This bracket carries one arm of a mobile robot out from the side of its body and up to a level seat, and also holds a camera mast; ten are needed a year. From the centre of its upright root face, the level arm seat is centred 102 mm out and 102 mm up, and at each face the neighbour has a 67.94 mm spigot 4 mm long, six M8 screws on a 92 mm circle, and two 8 mm dowels on that circle, in line with the plane through both face centres. The mast is a 54 mm tube that runs level toward the robot's tail, its axis 88 mm out and 51 mm up, its end 58 mm from that plane and two M4 threads in its sides 14 mm further; cables pass from face to face and into the mast, and the arm at rest loads the root with up to 210 N m outdoors.

A quarter bend joins the two faces with one open passage for the cables. With a side boss blended in, it is a natural sand casting, and ten a year suits a simple pattern. Mitred tube would need welds at the bend, the boss and both flanges.

The bend is 114 mm outside, on a 102 mm radius, with a 6 mm wall. At 210 N m that section sees 210,000 / 52,200 = 4 MPa, so pouring and stiffness set the wall. Toward both ends the core narrows to 60 mm. This leaves 27 mm of metal for M8 threads 18 mm deep.

Each face is milled, with a 68 mm bore for the spigot. One dowel gets a round hole and the other a slot, which takes up scatter in their spacing.

The mast's boss is bored 54.3 mm for a depth of 26 mm, with two side holes for screws. A 24 mm hole behind it leads the cables into the bend. Left sharp, both mouths of this hole would chafe the cables, and so would the two lips where the 102 mm room steps down to the 60 mm core. All four therefore have a 2 mm radius: the lips get it from the core box, and the mouths by hand after drilling. The hole lies 5 mm below the mast's axis. On that axis its inner mouth, 28 mm wide with the radius, would end 0.2 mm from the room's upper step and run into the 4 mm radius of the corner there; now it stays 4.8 mm away.

The part in build123d (millimetres):

```python
"""Near outrigger. Cast elbow that carries an arm; way: the side of its mast socket along x. At each face one dowel has a hole, the other a slot."""

import math
from build123d import *

PITCH = {2: 0.4, 3: 0.5, 4: 0.7, 5: 0.8, 6: 1.0, 8: 1.25, 10: 1.5}  # ISO 261 coarse
CLEAR = {3: 3.4, 4: 4.5, 5: 5.5, 6: 6.6, 8: 9, 10: 11}  # ISO 273 medium
LEAD = 0.5
SNUG = 0.02
DOWEL_SLOT = 10
ELBOW_D, ELBOW_R, ELBOW_WALL, ELBOW_BORE, ELBOW_END, ELBOW_PCD = 114, 102, 6, 68, 22, 92
DOWEL, DOWEL_SEAT = (8, 16), 10  # two at each face: diameter and length; the depth of their seats in the elbow
MAST_D = 54
MAST_SEAT = 60
MAST_BOSS = 66
MAST_BOSS_X = (58, 84)
MAST_ROOT, MAST_STEP = 70, 64  # the boss as cast, and where its machined end begins
BLEND = 4
LIP = 2  # radius of the edges that cables bear on
CABLE_HOLE, CABLE_DROP = 24, 5  # from the bend to the mast; it lies below the mast's axis, so that its rounded mouth clears the room's corner
UP = (Align.CENTER, Align.CENTER, Align.MIN)


def outline(corners, plane=Plane.XY):
    """A sketch through (u, v) corners; a third number rounds that corner."""
    with BuildSketch(plane) as sketch:
        Polygon(*(c[:2] for c in corners), align=None)
        for u, v, r in (c for c in corners if len(c) > 2):
            fillet(sketch.vertices().sort_by_distance((u, v, 0))[0], r)
    return sketch.sketch


def half_section(*corners):
    """The section of a round piece through (diameter, z) corners; a third number chamfers the corner, or rounds it if negative."""
    points, out = [Vector(c[0] / 2, c[1]) for c in corners], []
    for k, (corner, p) in enumerate(zip(corners, points)):
        edge = corner[2] if len(corner) > 2 else 0
        if edge > 0:
            out += [tuple(p + (q - p).normalized() * edge)[:2] for q in (points[k - 1], points[(k + 1) % len(points)])]
        else:
            out.append((p.X, p.Y, -edge) if edge else (p.X, p.Y))
    return outline(out, Plane.XZ)


def circle_of(r, z, count, start=0, under=False):
    """Places on a bolt circle; their z points out of the face that is drilled."""
    return [Rot(0, 0, start + k * 360 / count) * Pos(r, 0, z) * Rot(180 * under, 0, 0) for k in range(count)]


def around(d, z, count, start=None):
    """Places on the outside of a barrel, their z pointing outward."""
    start = 180 / count if start is None else start
    return [Rot(0, 0, start + k * 360 / count) * Pos(d / 2, 0, z) * Rot(0, 90, 0) for k in range(count)]


def drilled(places, d, depth):
    with Locations(*(at * Pos(0, 0, -depth) for at in places)):
        Cylinder(d / 2, depth + LEAD, align=UP, mode=Mode.SUBTRACT)


def tapped(places, m, depth):
    """A blind thread, with its core hole three pitches deeper."""
    drilled(places, m, depth)
    drilled(places, round(m - PITCH[m], 1), depth + 3 * PITCH[m])


ROOT_FACE, TOP_FACE = Rot(90, 0, 0), Pos(0, ELBOW_R, ELBOW_R)
MAST_FOOT = Vector(0, ELBOW_R * math.sin(math.radians(MAST_SEAT)), ELBOW_R * (1 - math.cos(math.radians(MAST_SEAT))))


def elbow_dowels(z, under=False):
    return circle_of(ELBOW_PCD / 2, z, 2, 90, under)


def dowel_slot(at):
    """Lies along the line of two dowels, so that it clocks the piece and takes up the scatter of their distance."""
    with BuildSketch(Plane(at)) as slot:
        SlotOverall(DOWEL_SLOT, DOWEL[0] + SNUG)
    return slot.sketch


def bent_round(d, start=0, end=90):
    """A round bar along the elbow's centre line, between two angles from the root."""
    axis = Axis((0, 0, ELBOW_R), (1, 0, 0))
    with BuildSketch(Plane.XZ) as section:
        Circle(d / 2)
    return revolve(section.sketch.rotate(axis, start), axis, end - start, mode=Mode.PRIVATE)


def mast_frame(way):
    return Pos(MAST_FOOT) * Rot(0, 90 * way, 0)


def outrigger_body(way, boss):
    """The bend, with the mast's boss, given by its half section, blended into it."""
    with BuildPart() as body:
        add(bent_round(ELBOW_D))
        revolve(mast_frame(way) * boss, Axis.Z.located(mast_frame(way)))
        fillet(body.edges().filter_by(GeomType.BSPLINE), BLEND)
    return body.part


def outrigger_room(bore):
    """Wide in the bend, and narrow at both ends, where the screws sit. The lips between are rounded for the cables."""
    with BuildPart() as room:
        add(bent_round(ELBOW_D - 2 * ELBOW_WALL, ELBOW_END, 90 - ELBOW_END))
        fillet(room.faces().filter_by(GeomType.PLANE).edges(), BLEND)
        add(bent_round(bore))
        fillet([edge for face in room.faces().filter_by(GeomType.PLANE) for wire in face.inner_wires() for edge in wire.edges()], LIP)
    return room.part


def mast_screws(way, d):
    return [mast_frame(way) * at for at in around(d, MAST_BOSS_X[1] - 12, 2)]


way = -1

hole, slot = elbow_dowels(0)
with BuildPart() as elbow:
    add(outrigger_body(way, half_section((0, 0), (MAST_ROOT, 0), (MAST_ROOT, MAST_STEP), (MAST_BOSS, MAST_STEP), (MAST_BOSS, MAST_BOSS_X[1]), (0, MAST_BOSS_X[1]))))
    add(outrigger_room(ELBOW_BORE - 8), mode=Mode.SUBTRACT)
    for face in (ROOT_FACE, TOP_FACE):
        drilled([face], ELBOW_BORE, 5)
        tapped([face * at for at in circle_of(ELBOW_PCD / 2, 0, 6)], 8, 18)
        drilled([face * hole], DOWEL[0] + SNUG, DOWEL_SEAT)
        extrude(dowel_slot(face * slot), -DOWEL_SEAT, mode=Mode.SUBTRACT)
    drilled([mast_frame(way) * Pos(0, 0, MAST_BOSS_X[1])], MAST_D + 0.3, MAST_BOSS_X[1] - MAST_BOSS_X[0])
    cables = Pos(0, 0, -CABLE_DROP) * mast_frame(way)
    drilled([cables * Pos(0, 0, MAST_BOSS_X[1])], CABLE_HOLE, MAST_BOSS_X[1] - 20)
    middle = tuple((cables * Pos(0, 0, MAST_BOSS_X[0] - 4)).position)
    # The hole's mouths, in the bend and in the mast's seat, are rounded by hand
    fillet([elbow.edges().filter_by(kind).sort_by_distance(middle)[0] for kind in (GeomType.BSPLINE, GeomType.CIRCLE)], LIP)
    drilled(mast_screws(way, MAST_BOSS), CLEAR[4], 7)

result = elbow.part
```
